Under a survey boat's aft cross tube hangs a welded leg that carries sonars in the water. A brace must hold the corner sideways, even if the weld cracks.

Datum: the tube's lower aft edge, amidships; x starboard, y forward, z up.
- Tube: underside 25 mm deep in y, with M5 bolts at x = 82 and 112, y = 15.5.
- Leg: 25 mm wide, centred at x = 140, from z = 0 down. Its aft face is at y = 3, give or take 1 mm from welding. M5 bolts run along y at z = -30 and z = -63.
- Load: 49 N sideways, 243 mm below the tube.
- A cable is tied on near x = 84, z = -16.
- The lower part gets wet in brackish water.
- 50 a year.

The two faces to be joined stand at right angles: the tube's underside and the leg's aft face. One bent plate reaches both. I cut it from 3 mm 5052 aluminium, fold it once and powder coat it.

The moment is 49 × 243 = 12 N·m. In its own plane the upright web carries that at about 7 MPa. The fold works harder: if the weld gave nothing, a tube bolt would pull with up to 290 N at 14 mm from the web, and the flange would see about 90 MPa. That is half of yield, so I stay at 3 mm.

The flange ends at x = 123, clear of the leg's side. The web tapers at 44 degrees to a 15 mm toe at z = -75, just below the lower bolt. The flange's holes are slots with 1 mm of travel each way, to follow the leg. A 5.5 mm hole takes the cable tie; there is also a 30 x 10 mm window in the web.

CAD program (FreeCAD, mm):

```python
"""Starboard gusset. Braces a leg against the aft bar; its top is folded under the bar. The origin lies on the bar's lower aft edge."""

import math
import FreeCAD as App
import Part
from FreeCAD import Vector

CLEAR = {3: 3.4, 4: 4.5, 5: 5.5, 6: 6.6, 8: 9}  # clearance holes by screw size
SHEET = 3
DECK_Z = 280
BAR_W = 25
DECK_BOLT_X, DECK_BOLT_IN = (82, 112), 3
LEG_X = 140
GUSSET_BOLT_Z = (250, 217)
GUSSET_X, GUSSET_Z, GUSSET_TOE, GUSSET_FLANGE_X = (66, 148), 205, 15, 123
GUSSET_SLOT, GUSSET_TIE = (113, 247, 30, 10), (84, 264)
GUSSET_PLAY = 2  # slots in the top flange let a gusset find its welded leg

X, Y, Z = Vector(1, 0, 0), Vector(0, 1, 0), Vector(0, 0, 1)


def outline(points, x_dir, y_dir):
    """A face through (u, v) or (u, v, corner radius)."""
    corners = [x_dir * p[0] + y_dir * p[1] for p in points]
    bends = []
    for i, corner in enumerate(corners):
        radius = points[i][2] if len(points[i]) > 2 else 0
        if not radius:
            bends.append((corner, None, corner))
            continue
        back = (corners[i - 1] - corner).normalize()
        ahead = (corners[(i + 1) % len(corners)] - corner).normalize()
        half = back.getAngle(ahead) / 2
        reach = radius / math.tan(half)
        middle = corner + (back + ahead).normalize() * (radius / math.sin(half) - radius)
        bends.append((corner + back * reach, middle, corner + ahead * reach))
    edges = []
    for i, (start, middle, end) in enumerate(bends):
        edges.append(Part.LineSegment(bends[i - 1][2], start).toShape())
        if middle is not None:
            edges.append(Part.Arc(start, middle, end).toShape())
    return Part.Face(Part.Wire(edges))


def angle_strip(foot, height, t):
    """The section of a bent angle with its outer corner at the origin."""
    return outline([(0, 0, 2 * t), (foot, 0), (foot, t), (t, t, t), (t, height), (0, height)], Y, -Z)


(inner, outer), drop, fold = GUSSET_X, DECK_Z - GUSSET_Z, 2 * SHEET + 2
face = [(inner, 0), (inner, -fold - 2), (outer - GUSSET_TOE, -drop, 2), (outer, -drop, 2), (outer, -fold, 2), (GUSSET_FLANGE_X, -fold, 1.5), (GUSSET_FLANGE_X, 0)]
slope = math.degrees(math.atan2(drop - fold, outer - GUSSET_TOE - inner))

plate = angle_strip(BAR_W, drop, SHEET).extrude(X * outer)
plate = plate.common(outline(face, X, Z).extrude(Y * BAR_W)).removeSplitter()
flange_corners = [
    e for e in plate.Edges
    if abs(e.CenterOfMass.y - BAR_W) < 0.01 and abs(e.CenterOfMass.z + SHEET / 2) < 0.01
]
plate = plate.makeFillet(3, flange_corners)

length, width = GUSSET_SLOT[2:]
slot = outline(
    [(-length / 2, -width / 2, 2), (length / 2, -width / 2, 2), (length / 2, width / 2, 2), (-length / 2, width / 2, 2)], X, Z
).extrude(Y * SHEET)
slot.rotate(Vector(0, 0, 0), Y, slope)
slot.translate(Vector(GUSSET_SLOT[0], 0, GUSSET_SLOT[1] - DECK_Z))
plate = plate.cut(slot)

r = CLEAR[5] / 2
for x, z in [(LEG_X, z) for z in GUSSET_BOLT_Z] + [GUSSET_TIE]:
    plate = plate.cut(Part.makeCylinder(r, SHEET, Vector(x, 0, z - DECK_Z), Y))

y, h = BAR_W / 2 + DECK_BOLT_IN, GUSSET_PLAY / 2
for x in DECK_BOLT_X:
    a, b = Vector(x + r, y - h, -SHEET), Vector(x + r, y + h, -SHEET)
    c, d = Vector(x - r, y + h, -SHEET), Vector(x - r, y - h, -SHEET)
    wire = Part.Wire([
        Part.LineSegment(a, b).toShape(),
        Part.Arc(b, Vector(x, y + h + r, -SHEET), c).toShape(),
        Part.LineSegment(c, d).toShape(),
        Part.Arc(d, Vector(x, y - h - r, -SHEET), a).toShape(),
    ])
    plate = plate.cut(Part.Face(wire).extrude(Z * SHEET))

result = plate
Part.show(result)
```
